- The closed, climbable face of a small crawl cube for children from three years.
- It stands between two side boards, 410 mm apart. Each has a groove 15.5 mm wide, 5 deep and 357 long, with 3.5 mm corner radii.
- Datum: the groove's middle, 233 mm above the floor and 191 mm out from the cube's middle. The groove leans in by 8 degrees toward the top.
- Three 4 mm screws enter each edge from the sides, at 0 and 132 mm up and down the groove, and reach 30 mm in.
- Children climb it barefoot. Each step bears 500 N, with a factor of 1.5.
- The cube's feet end 225 mm from its middle; a step farther out would tip it.
- Wanted: 3,000 a year, for dry rooms.

Steps that stick out would move the child's weight toward the feet's edge, so I cut the footholds through the board. The lowest lip then lies 206 mm from the cube's middle, 19 mm inside the feet.

The wall is 15 mm plywood, 356 x 420 mm, which fills both grooves with 0.5 mm of play. The load runs almost in the board's plane, where it is stiffest.

Four slots of 120 x 36 mm alternate left and right, 90 mm off the middle. Each is 50 mm above the last, so one foot rises 100 mm at a time, with 64 mm of wood between slots on the same side. The group sits 40 mm above the wall's middle, where the wall leans farther in.

Slots end 60 mm from the edges, clear of the screws' 31 mm pilots. The pilots are 2.8 mm, on the middle of each edge, drilled in a jig.

The board is routed; slot edges and the free top and bottom edges are rounded to 3 mm, then lacquered.

The model, in CadQuery:

```python
"""Cube wall, drawn flat about its middle, which is the middle of the grooves; x runs up the wall."""

import cadquery as cq

PANEL_T = 15
EDGE_R = 3  # on the free top and bottom edges and the footholds' rims
HOUSING = 5
PILOT_D = 2.8
PILOT_DEPTH = 31
CUBE_W = 410
WALL_L = 356
WALL_PITCH = 132
FOOTHOLD_L, FOOTHOLD_H, FOOTHOLD_PITCH, FOOTHOLD_SIDE, FOOTHOLD_COUNT = 120, 36, 50, 90, 4  # cut through the wall
FOOTHOLD_RISE = 40  # above the wall's middle, where it leans well inside the feet


def row(pitch, count, stagger=0):
    """Evenly spaced places along x, about the origin."""
    return [((k - (count - 1) / 2) * pitch, stagger * (-1) ** k) for k in range(count)]


WALL_SCREWS = row(WALL_PITCH, 3)
FOOTHOLDS = [(x + FOOTHOLD_RISE, y) for x, y in row(FOOTHOLD_PITCH, FOOTHOLD_COUNT, FOOTHOLD_SIDE)]


def panel(length, clear, screws):
    """A cross panel about its middle: housed and screwed along two edges, rounded at its free ends."""
    width = clear + 2 * HOUSING
    board = cq.Workplane("XY").box(length, width, PANEL_T).edges("|Y").fillet(EDGE_R)
    for side in ("<Y", ">Y"):
        board = board.faces(side).workplane(origin=(0, 0, 0)).pushPoints(screws).hole(PILOT_D, PILOT_DEPTH)
    return board


footholds = (
    cq.Workplane("XY")
    .pushPoints(FOOTHOLDS)
    .slot2D(FOOTHOLD_L, FOOTHOLD_H, 90)
    .extrude(PANEL_T, both=True)
)

# the footholds' rims lie well within the panel's outline
inside = cq.selectors.BoxSelector(
    (-WALL_L / 2 + 2 * EDGE_R, -CUBE_W / 2, -PANEL_T),
    (WALL_L / 2 - 2 * EDGE_R, CUBE_W / 2, PANEL_T),
)

wall = (
    panel(WALL_L, CUBE_W, WALL_SCREWS)
    .cut(footholds)
    .faces("|Z")
    .edges(inside)
    .fillet(EDGE_R)
)

result = wall
```
